An 8 kg lithium pack sits in an open steel tray that slides into a bay 164 mm wide in a robot's base, and needs a cover that holds the pack down and closes the upper half of both sides. With zero at the tray's underside and front face, the tray is 152 mm wide and 298 mm long over its outside; its ends, 144.5 mm wide, rise to 138 mm but its sides only to 80 mm, with M4 nuts in each side at a height of 69 mm, 50 and 248 mm from the front. A 42 × 26 mm power socket, centred 23 mm from the front on the centre line, and a 38 × 20 mm data socket, centred 46 mm to the right and 30 mm from the front, must stick out at the top. The pack may be tipped over while it is carried; 200 a year.

The tray's sides stop at 80 mm, so the cover is an inverted U that forms the upper side walls as well as the top. It is 1.5 mm stainless 304, laser cut with all its openings and bent twice.

It is 153 mm wide inside and 156 mm outside. That leaves 4 mm a side in the bay, enough for the 2.2 mm heads of the M4 screws. The tray is 152 mm wide, and a cover of just that width inside would have no play and bind with the least error in bending. This one has 0.5 mm a side, which the screws draw closed. The top rests on the tray's ends at 138 mm. The flanges are 80 mm deep and overlap the tray's sides by 22 mm, with the four 4.5 mm screw holes in the middle of that overlap.

If the pack is turned over, its 80 N hang on four screws, 20 N each.

Both sockets get 1 mm of clearance all round: openings of 44 × 28 and 40 × 22 mm. They leave a strip of only 4 mm between them, which carries no load.

CAD program (OpenSCAD, mm):

```openscad
// Battery lid.

$fn = 96;

BOX_SHEET = 1.5;
CLEAR_4 = 4.5;  // ISO 273
BOX_X = 76;
BOX_L = 298;
BOX_H = 138;
BOX_SIDE = 80;
LID_RIM = 80;
LID_X = BOX_X + 0.5;  // play over the tray's sides
LID_SCREWS = [for (y = [50, BOX_L - 50]) [y, BOX_SIDE - 11]];
POWER_SOCKET_X = 21;
POWER_SOCKET_Y = [10, 36];
DATA_SOCKET = [46, 30];
eps = 0.01;

// An upright outline, rounded at its two top corners.
module arch(x, bottom, top, r) {
    hull() {
        for (side = [-1, 1])
            translate([side * (x - r), top - r])
                circle(r);
        translate([-x, bottom])
            square([2 * x, 1]);
    }
}

// A bent strip. The usual inside radius is one thickness.
module folded(x, bottom, top, t, depth) {
    translate([0, depth, 0])
        rotate([90, 0, 0])
            linear_extrude(depth)
                difference() {
                    arch(x + t, bottom, top + t, 2 * t);
                    arch(x, bottom - eps, top, t);
                }
}

// A rectangular opening through the top.
module window(x0, x1, y0, y1, r) {
    translate([x0, y0, BOX_H - eps])
        linear_extrude(BOX_SHEET + 2 * eps)
            offset(r = r)
                offset(delta = -r)
                    square([x1 - x0, y1 - y0]);
}

// Screw holes through both sides.
module holes(points, d) {
    for (p = points)
        translate([-LID_X - BOX_SHEET - eps, p[0], p[1]])
            rotate([0, 90, 0])
                cylinder(d = d, h = 2 * (LID_X + BOX_SHEET + eps));
}

module lid() {
    x = DATA_SOCKET[0];
    y = DATA_SOCKET[1];
    difference() {
        folded(LID_X, BOX_H - LID_RIM, BOX_H, BOX_SHEET, BOX_L);
        holes(LID_SCREWS, CLEAR_4);
        window(-POWER_SOCKET_X - 1, POWER_SOCKET_X + 1, POWER_SOCKET_Y[0] - 1, POWER_SOCKET_Y[1] + 1, 2);
        window(x - 20, x + 20, y - 11, y + 11, 2);
    }
}

lid();
```
